- The axle on which a drone's arm folds down by hand, a few times a day at most.
- It passes through two fixed aluminium cheeks, each 3 mm thick and 21 mm apart over their outer faces, and two moving aluminium lugs between them, each 3.4 mm thick and 0.1 mm from its cheek. All bores are 4.0 mm, anodised and greased.
- It must not wander out under vibration, and must come out with hand tools for service.
- Outside the cheeks it must stay within 6 mm of its axis, to clear the latch knobs.
- Worst load: 1 kN across it, shared by the two lugs, when someone leans on the arm. In flight about 360 N.
- 2,400 a year.

A binding post suits this: a shank with a flat head at one end and a screw in the other. Everything is turned, drilled and tapped in one chucking from C360 brass, which cuts freely and runs well on greased, anodised aluminium.

The shank is 3.96 mm, for 0.04 mm of play. It is 21 mm long, as wide as the cheeks, so the screw's head meets the shank's end and can squeeze them by no more than the tolerances. Thread locker keeps the screw in. The head is 5.6 mm across and 1 mm thick; it has no slot, so pliers hold it while the screw is undone. The M2.5 thread is 7 mm deep.

That thread makes the weakest section. In shear, 500 N over 7.4 mm² is 68 MPa, which is easy. In bending, with the load taken from mid-lug to mid-cheek, it reaches about 320 MPa, near the yield of brass. The real lever is shorter, since the load gathers at the facing sides. I accept this for a rare load, subject to a test; steel is the fallback.

The part in CadQuery (millimetres):

```python
"""Pivot. Binding post: z = 0 is the head's seat."""

from math import radians, tan
import cadquery as cq

PITCH = {2: 0.4, 2.5: 0.45, 3: 0.5}
DRILL_POINT = 118
EDGE = 0.3                      # chamfers and lead-ins
PIVOT_D = 4
CHEEK_OUT = 10.5
PIVOT_PLAY, PIVOT_HEAD, PIVOT_THREAD, PIVOT_DRILL = 0.04, (5.6, 1), 7, 9


def tap_drill(d):
    return d - PITCH[d]


def drill_tip(d):
    return d / 2 / tan(radians(DRILL_POINT / 2))


def tapped_hole(d, thread, drilled):
    """A blind tapped hole from z = 0 downward, with the drill's point."""
    core = tap_drill(d)
    return (
        cq.Workplane("XZ")
        .polyline([
            (0, 0),
            (0, -drilled - drill_tip(core)),
            (core / 2, -drilled),
            (core / 2, -thread),
            (d / 2, -thread),
            (d / 2, 0),
        ])
        .close()
        .revolve(360, (0, 0, 0), (0, 1, 0))
    )


hole = tapped_hole(2.5, PIVOT_THREAD, PIVOT_DRILL)
pivot = (
    cq.Workplane("XY")
    .circle(PIVOT_HEAD[0] / 2)
    .extrude(-PIVOT_HEAD[1])
    .faces(">Z")
    .workplane()
    .circle((PIVOT_D - PIVOT_PLAY) / 2)
    .extrude(2 * CHEEK_OUT)
    .faces("<Z or >Z")
    .edges()
    .chamfer(EDGE)
    .cut(hole.translate((0, 0, 2 * CHEEK_OUT)))
)

result = pivot
```
